Two posts hold up the head of a toy rover, and this plate joins them to the head's side walls. Datum: the centre line, midway between the posts. The posts' tabs stand at 7 mm to each side, 7 mm long fore and aft and 2 mm thick. The side walls' inner faces are 19 mm to each side. Each wall is 2 mm thick, has a 9.95 × 2 mm slot centred 4.5 mm behind the datum, and ends 17.5 mm behind it. The face plate's back is 10.5 mm ahead. Someone leaning on the head sends 10 N down each wall. The kit has no glue, only a 2 × 5 mm screw with a 4.8 mm flange. The maker needs 20,000 a year.

Each wall's 10 N acts 12 mm outside a post, so the plate bends by 120 N mm. At the post slot 19 mm of width is left in 2 mm plywood, and 120 / (19 × 4 / 6) = 9.5 MPa is mild for it if the face grain runs from wall to wall. Bent across that grain, thin three-ply bears only about 10 MPa, so the plate must be laid out on the sheet with its 38 mm along the face grain.

The plate is laser-cut, 38 mm wide to fill the space between the walls and 26 mm long. Its rear edge is flush with the walls, and its front edge stops 2 mm behind the face plate. The post slots are 6.95 × 2 mm and sit 4.5 mm ahead of the plate's centre.

A 10 mm tab on each side enters a wall. Both tabs are slit 1.2 mm wide for a screw from outside, so this one plate clamps the two walls. The corners are rounded to 0.5 mm.

The part in OpenSCAD (millimetres):

```openscad
// Head floor.
//
// The origin is the centre of the plate's underside, 4.5 mm behind the brief's datum; x runs across, y rearward, z up.
// POST_Y, HEAD_FRONT and FLOOR_Y are measured from a line 9.5 mm ahead of that datum.

$fn = 96;

SIDES = [-1, 1];
PLY = 2;  // set to the measured thickness of each batch: the slots follow it
TAB = 10;
SHORT_TAB = 7;
TAB_LEAD_IN = 0.3;
TAB_PRESS = 0.05;  // a slot is this much shorter than its tab
SLIT_W = 1.2;
SLIT_DEPTH = 5.5;  // a screw in the slit spreads the tab; the depth counts from the slotted plate's far face
TAB_SET_BACK = 0.2;  // a slit tab ends below that face, so that the screw's flange clamps the plate
CORNER_R = 0.5;
POST_X = 7;
POST_Y = 9.5;
HEAD_W = 38;
HEAD_FRONT = -5;
CHEEK_L = 32;
FLOOR_L = 26;
FLOOR_Y = HEAD_FRONT + CHEEK_L - FLOOR_L / 2;
eps = 0.01;

// Places its children on the edge at `at`, with their y pointing to `heading`, in degrees from +x.
module on_edge(at, heading) {
    translate(at) rotate(heading - 90) children();
}

// A slit tab that stands on the x axis, rooted in the plate by eps.
module tab(width) {
    half = width / 2;
    end = PLY - TAB_SET_BACK;
    polygon([
        [half, -eps], [half, end - TAB_LEAD_IN], [half - TAB_LEAD_IN, end],
        [TAB_LEAD_IN - half, end], [-half, end - TAB_LEAD_IN], [-half, -eps]
    ]);
}

// The slit runs through the tab and on into the plate.
module slit(depth) {
    translate([-SLIT_W / 2, PLY - depth]) square([SLIT_W, depth]);
}

// A slot for a tab of that width, lengthwise along y.
module slot(tab_width) {
    square([PLY, tab_width - TAB_PRESS], center = true);
}

linear_extrude(PLY)
    difference() {
        union() {
            offset(r = CORNER_R) offset(delta = -CORNER_R)
                square([HEAD_W, FLOOR_L], center = true);
            for (s = SIDES)
                on_edge([s * HEAD_W / 2, 0], 90 - s * 90) tab(TAB);
        }
        for (s = SIDES) {
            on_edge([s * HEAD_W / 2, 0], 90 - s * 90) slit(SLIT_DEPTH);
            translate([s * POST_X, POST_Y - FLOOR_Y]) slot(SHORT_TAB);
        }
    }
```
